- Closes one long side of a tool battery's case and ties the upper and lower halves together.
- Sizes in mm: x from the middle cell's axis towards the tail, y outwards from the pack's centreline, z from its underside.
- Upper half: a bead, z 20.9 to 22.35, stands out from y 34.35 to 35.5, in three runs between x -44 and 48. Between the runs, tabs 9 wide for the upper screws reach y 34.2. Its edge above the cover is at z 24, dropping to 16 at the ends.
- Lower half: its wall ends at y 31 and runs from x -56.5 (nose) to 59 (tail), with lower corners of radius 14 and 12; a shelf, z 1.35 to 2.6, reaches y 33.9 over x ±42; screw bosses end at y 31.
- Four screws, 2.5 x 10 with heads 5 wide and 1.9 high, at x ±28.95, z 4.5 and 19.7. Their tips must reach y 25.6.
- A foam strip needs a flat backing at y 34.2.
- It carries a printed label; hands must not lift its edges.
- The pack may be 85 wide. It falls 1 m onto concrete. V-0 flame rating.
- 200,000 a year.

If the halves are pulled apart in a fall, this cover has to hold them, so it is shaped as a clamp. A tongue lies over the bead with 1.0 of overlap and 0.15 of play. The floor, about 1.2 thick there, passes under the shelf. The screws then mainly keep the clamp from moving outwards.

It is moulded in PC-ABS V-0. Holes, recess and rim all lie along y, so a straight-pull mould makes it without slides.

The outer face is at y 37.5, which gives a pack 75 wide. Screw seats at y 35.6 put the tips at 25.6 and the heads flush in 6 mm counterbores. Bosses behind the lower two screws run in to y 31.

The label's bed lies at y 36.1, 1.4 below the outer face, so its edges are sheltered. With the inner face at 34.2 the panel is 1.9 thick, close to the 2 mm walls round it.

CAD program (CadQuery, mm):

```python
"""Near cover. It stands on the pack's -y side: the brief's y, measured outwards, is -y here."""

import cadquery as cq
from math import radians, tan

WALL = 2
GAP = 0.15
CELL_Z = 12.1
PITCH = 19.3
NOSE, TAIL, SIDE, SPLIT, HALF = -56.5, 59, 36.8, 31, 37.5
SEAM = 16
COVER_TOP = 24
LEDGE = 30
BELLY_R = (14, 12)
LIP_PLAY = 0.2
SEAM_LINE = [(-53, SEAM, 2), (-48.5, COVER_TOP, 7), (54, COVER_TOP, 6), (56.7, SEAM, 1)]
COVER_ROWS = [(SPLIT, 0.1, 0, 0), (33.5, 0.6, 0.2, 0.08), (35.6, 2, 0.8, 0.3), (37, 4.5, 2.3, 0.9), (HALF, 7.5, 4.5, 2)]
SCREW_X, SCREW_Z = 1.5 * PITCH, (4.5, 19.7)
HEAD_D = 5
HEAD_H = 1.9
CLEAR_D = 2.9
BOSS_D = 5.6
SEAT = HALF - HEAD_H
PANEL = 36.1
LINING = 34.2
TAB_W = 9
APRON_Y, BEAD_Y, BEAD_Z = (33.15, 34.35), 35.5, (20.9, 22.35)
BEAD_RUNS = [(-44, -SCREW_X - TAB_W / 2), (TAB_W / 2 - SCREW_X, SCREW_X - TAB_W / 2), (SCREW_X + TAB_W / 2, 48)]
SHELF_X, SHELF_Z = 42, (1.35, 2.6)
LABEL = [(-41.5, 6, 4), (49, 6, 6), (49, 17.2, 1.5), (-41.5, 17.2, 2)]
LAND_REACH, LAND_HALF, LAND_ANGLE = 4.5, 3.7, 33
RECESS = [(-45, 3.6, 7.5), (52.3, 3.6, 8), (52.3, 20.7, 4.5), (-45, 20.7, 5.5)]
FENCE_Y = (32.6, 33.9)


def outline(corners):
    """A polygon of (u, v) or (u, v, radius)."""
    clockwise = sum(a[0] * b[1] - a[1] * b[0] for a, b in zip(corners, [*corners[1:], corners[0]])) < 0
    points = [c[:2] for c in (corners[::-1] if clockwise else corners)]
    shape = cq.Sketch().polygon([*points, points[0]])
    for u, v, radius in (c for c in corners if len(c) > 2):
        shape = shape.reset().vertices(cq.selectors.NearestToPointSelector((u, v, 0))).fillet(radius)
    return shape.reset()


def box(u0, u1, v0, v1, *radius):
    return [(u0, v0, *radius), (u1, v0, *radius), (u1, v1, *radius), (u0, v1, *radius)]


def prism(corners, plane, start, end, draft=0):
    """An outline drawn from start to end along the plane's normal, narrowing by the draft."""
    solid = cq.Workplane("XY").placeSketch(outline(corners)).extrude(abs(end - start), taper=draft)
    if end < start:
        solid = solid.mirror("XY")
    place = cq.Location(cq.Workplane(plane).workplane(offset=start).plane)
    return cq.Workplane(obj=solid.val().moved(place))


def loft(sections, ruled=False):
    """A loft through (y, corners) sections that stand parallel to XZ."""
    wires = []
    for y, corners in sections:
        place = cq.Location(cq.Workplane("XZ").workplane(offset=y).plane)
        wires.append(outline(corners).faces().val().outerWire().moved(place))
    return cq.Workplane(obj=cq.Solid.makeLoft(wires, ruled)).clean()


def under_seam(drop=0):
    return [(-90, -25), (-90, SEAM - drop), *((x, z - drop, r) for x, z, r in SEAM_LINE), (90, SEAM - drop), (90, -25)]


def lower_boss(foot=1):
    r = BOSS_D / 2
    return [(-r - 0.1, foot), (r + 0.1, foot), (r, SCREW_Z[0] + r, r - 0.2), (-r, SCREW_Z[0] + r, r - 0.2)]


def cover_body(inset=0):
    """The near cover as a solid that runs on above its seam; with an inset, the room inside it."""
    sections = []
    for y, nose, tail, floor in COVER_ROWS:
        x0, x1, z = NOSE + nose + inset, TAIL - tail - inset, floor + inset
        corners = [(x0 + 0.2, z, BELLY_R[0] - inset - 0.7 * nose), (x1 - 0.2, z, BELLY_R[1] - z), (x1, LEDGE), (x0, LEDGE)]
        sections.append((y - inset * (y - SPLIT) / (HALF - SPLIT), corners))
    return loft(sections)


def cover_limit():
    """The cover's upper edge, which follows the seam and is bevelled outside it."""
    rows = ((SPLIT, 0), (SIDE - 0.1, 0.1), (HALF + 0.1, 3.5))
    return loft([(y, under_seam(drop)) for y, drop in rows], ruled=True)


def land(x, z, foot):
    """Corners of the raised land round a screw, from the level of its foot to its tip and back."""
    tip = z + LAND_REACH * (1 if z < CELL_Z else -1)
    narrow = LAND_HALF
    wide = narrow + abs(tip - foot) * tan(radians(LAND_ANGLE))
    return [(x - wide, foot, 0.5), (x - narrow, tip, 1.5), (x + narrow, tip, 1.5), (x + wide, foot, 0.5)]


def near_cover():
    screws = [(x, z) for x in (-SCREW_X, SCREW_X) for z in SCREW_Z]

    # lining and screw pads
    lining = prism(RECESS, "XZ", SEAT, LINING, 45)
    pads = cq.Workplane("XZ", origin=(0, -LINING, 0)).pushPoints(screws).circle(4.3).extrude(2)
    cover = cover_body().cut(cover_body(WALL).cut(lining.union(pads)))

    cover = cover.cut(prism(box(-SHELF_X - 0.5, SHELF_X + 0.5, SHELF_Z[0] - GAP, SCREW_Z[0]), "XZ", FENCE_Y[1] + LIP_PLAY, SPLIT, -0.6))
    boss = prism(lower_boss(), "XZ", SPLIT, SEAT + 0.2, -1)
    for x in (-SCREW_X, SCREW_X):
        cover = cover.union(boss.translate((x, 0, 0)))

    for start, end in BEAD_RUNS:  # the tongue, with a lead-in, and the bead's groove under it
        tip, under = APRON_Y[1] + GAP, BEAD_Z[1] + GAP
        tongue = [(-tip, under + 0.2), (-tip - 0.2, under), (-PANEL, under), (-PANEL, COVER_TOP), (-tip, COVER_TOP)]
        cover = cover.union(prism(tongue, "YZ", start, end))
        cover = cover.cut(prism(box(start - GAP, end + GAP, BEAD_Z[0] - GAP, under), "XZ", LINING + 1, BEAD_Y + GAP))

    cover = cover.intersect(cover_limit())

    recess = loft([(PANEL, LABEL), (HALF + 0.05, RECESS)])
    for x in (-SCREW_X, SCREW_X):
        for z, foot in zip(SCREW_Z, (0, COVER_TOP)):
            recess = recess.cut(prism(land(x, z, foot), "XZ", PANEL - 0.5, HALF + 0.5, 10))
    cover = cover.cut(recess)

    holes = cq.Workplane("XZ").pushPoints(screws).circle(CLEAR_D / 2).extrude(HALF)
    heads = cq.Workplane("XZ", origin=(0, -SEAT, 0)).pushPoints(screws).circle(HEAD_D / 2 + 0.5).extrude(2 * HEAD_H)
    return cover.cut(holes).cut(heads)


result = near_cover()
```
